Two parallel links of a current collector's arm hinge on this block, which itself turns on a fixed upright pin. Take the pin's axis and the top of its collar as datum.

- Pin: 5 mm brass. The block turns 3° each way between the collar and a washer 24.2 mm above it.
- Collar: 9.5 mm in diameter and 1.5 mm high, on a steel plate.
- Link pivots: 4 mm rivets, crosswise, 10 mm in front of the pin axis, at heights 3.5 and 19.5 mm.
- Each link straddles the block with an 8 mm gap and is 9 mm high; it swings up to 33°.
- Neighbouring arms stand at 14 mm pitch.
- Worst knock: 95 N pull in the upper link with 70 N push in the lower, and 2.2 N·m on the pin.
- It must insulate, indoors, at 0 to 50 °C.
- Quantity: 30,000 a year.

The block has to be a bearing in two directions and an insulator, which suits a single moulding in PA6-GF30.

The sleeve uses almost all the height between collar and washer: 24 mm, with 0.2 mm of play. A long bore keeps the edge forces low, since 2.2 N·m over 24 mm is about 92 N at each end. The sleeve is 10 mm in diameter round a 5.2 mm bore, so its wall is 2.4 mm.

Two eyes, 9 mm in diameter and 7.6 mm wide, fit between the links' cheeks with 0.2 mm at each side. Their 4.2 mm holes turn on the rivets. A 4 mm web joins eyes and sleeve, with an 8 mm opening between the eyes.

It is moulded on its side, with 1° of draft on the walls. The mould's opening direction forms the rivet holes, and a side core forms the upright bore. The bores have no draft, so they bear evenly.

The model, in CadQuery:

```python
"""Swivel block, drawn upside down: z = 0 is the axis of the upper eye, and the notched end, at z = 19.5, stands on the collar."""

import cadquery as cq

DRAFT = 1  # degrees, on moulded walls; bearing bores have none
PLAY = 0.2
PIN_D = 5
LINK_H = 9
LINK_W = 12
CHEEK = 2
SPACING = 16
RIVET_D = 4
SLEEVE_D, EYE_X, EYE_WEB, EYE_GAP = 10, 10, 4, 8
BLOCK_FROM = -4.5
BLOCK_TO = 19.5
NOTCH_W = 4.5
NOTCH_H = 2.7
INSIDE = LINK_W - 2 * CHEEK
low = BLOCK_FROM
high = BLOCK_TO
bore = PIN_D

# sleeve: a drafted block up to the notch floor, and a cheek on each side of the notch
floor = high - NOTCH_H
cheek_w = SLEEVE_D - NOTCH_W / 2
cheek_x = (SLEEVE_D + NOTCH_W / 2) / 2
block = (
    cq.Workplane("XZ")
    .center(0, (low + floor) / 2)
    .rect(2 * SLEEVE_D, floor - low)
    .extrude(SLEEVE_D, both=True, taper=DRAFT)
)
cheeks = (
    cq.Workplane("XZ")
    .center(0, (low + high) / 2)
    .pushPoints([(-cheek_x, 0), (cheek_x, 0)])
    .rect(cheek_w, high - low)
    .extrude(SLEEVE_D, both=True, taper=DRAFT)
)
sleeve = cq.Workplane("XY").circle(SLEEVE_D / 2).extrude(2 * high, both=True)
body = block.union(cheeks).intersect(sleeve)

# web
gap = (
    cq.Workplane("XZ")
    .center(EYE_X, SPACING / 2)
    .circle(EYE_GAP / 2)
    .extrude(EYE_WEB, both=True, taper=-DRAFT)
)
web = (
    cq.Workplane("XZ")
    .polyline([(0, -EYE_WEB), (EYE_X, -EYE_WEB), (EYE_X, SPACING + EYE_WEB), (0, SPACING - EYE_WEB / 2)])
    .close()
    .extrude(EYE_WEB / 2, both=True, taper=DRAFT)
    .cut(gap)
)

# eyes and their rivet holes
eye_points = [(EYE_X, 0), (EYE_X, SPACING)]
eyes = (
    cq.Workplane("XZ")
    .pushPoints(eye_points)
    .circle(LINK_H / 2)
    .extrude(INSIDE / 2 - PLAY, both=True, taper=DRAFT)
)
rivets = (
    cq.Workplane("XZ")
    .pushPoints(eye_points)
    .circle((RIVET_D + PLAY) / 2)
    .extrude(SLEEVE_D, both=True)
)
pin = cq.Workplane("XY").circle((bore + PLAY) / 2).extrude(2 * high, both=True)

result = body.union(web).union(eyes).cut(rivets).cut(pin)
```
